We need a cover for the back end of the spindle housing in a right-angle milling head. It keeps grease in and flood coolant and chips out, and comes off for bearing service.

Measure from the housing's end face. The face is 60 by 58 mm, with its corners cut by a 65 mm circle. It has four M3 threads, 8 mm deep, on a 55 mm circle at 45° to the sides. The bore's mouth is 47 mm across and 4.5 mm deep. The spindle's end and its 28 mm locknut turn in the middle at up to 4,000 rpm and stand 1 mm proud of the face. The bearing is set by other parts, so the cover must not press on it.

A relief valve holds the grease to 0.3 bar. The rest of the head is 157.5 mm long in this direction and must enter an opening of 180 mm. Quantity: 1,000 a year.

The locknut stands 1 mm out of the housing, so a flat plate would rub on it. I hollow the cover from inside: the recess goes 1.5 mm past the joint and leaves 0.5 mm in front of the nut. With a 1.5 mm floor the cover adds only 3 mm to the head.

That floor is enough. At 0.3 bar over a 41 mm recess, the stress is 1.24 × 0.03 × (20.5 / 1.5)² = 7 MPa.

A 4 mm spigot centres the cover in the mouth and carries an O-ring in a 2 mm groove, with 1.8 mm of wall behind it. The spigot ends 0.5 mm short of the mouth's floor, so the cover seats on the housing's end face and the bearing stays untouched. A small cone at its end leads it in.

The screws are countersunk M3. A cap head is 3 mm high and would need the whole thickness of the flange.

I turn the cover from C45, mill the sides to the housing's outline, drill it and blacken it.

The part in build123d (millimetres):

```python
"""Rear cover."""

from build123d import *

EDGE = 0.5  # usual chamfer
FIT = 0.03  # play of spigots and sliding fits, off the shaft
LEAD = 0.3
CLEARANCE = {3: 3.4, 4: 4.5, 6: 6.6}  # ISO 273
COUNTERSINK = 2.24  # head of an ISO 10642 screw, in diameters
GLAND_DEEP = 1.2
GLAND_W = 2
SPIGOT_L = 4
WIDTH = 58
HEIGHT = 60
END_D = 65
MOUTH_D = 47
REAR_T = 3
COVER_PCD = 55
REAR_FLOOR = 1.5
REAR_ROOM_D = 41
REAR_M = 3
COVER_HOLES = [tuple(place.position)[:2] for place in PolarLocations(COVER_PCD / 2, 4, 45)]


def half_section(*points):
    """Half section of a turned piece from (diameter, z) corners; a third number rounds the corner."""
    section = Face(Wire.make_polygon([(d / 2, 0, z) for d, z, *_ in points]))
    for d, z, radius in (point for point in points if len(point) == 3):
        section = section.fillet_2d(radius, [section.vertices().sort_by_distance((d / 2, 0, z))[0]])
    return section


def o_ring_spigot(bore, face):
    """Outline of a spigot with its O-ring groove, from the face downward."""
    d, root, land = bore - FIT, bore - 2 * GLAND_DEEP, (SPIGOT_L - GLAND_W) / 2
    return [(d, face), (d, face - land), (root, face - land), (root, face - land - GLAND_W),
            (d, face - land - GLAND_W), (d, face - SPIGOT_L + LEAD), (d - 2 * LEAD, face - SPIGOT_L)]


floor = REAR_T - REAR_FLOOR
with BuildPart() as cover:
    revolve(half_section(
        *o_ring_spigot(MOUTH_D, 0), (REAR_ROOM_D, -SPIGOT_L), (REAR_ROOM_D, floor), (0, floor), (0, REAR_T),
        (END_D - 2 * EDGE, REAR_T), (END_D, REAR_T - EDGE), (END_D, 0)), Axis.Z)
    Box(HEIGHT, WIDTH, END_D, mode=Mode.INTERSECT)
    with Locations((0, 0, REAR_T)), Locations(*COVER_HOLES):
        CounterSinkHole(CLEARANCE[REAR_M] / 2, COUNTERSINK * REAR_M / 2, REAR_T, 90)

result = cover.part
```
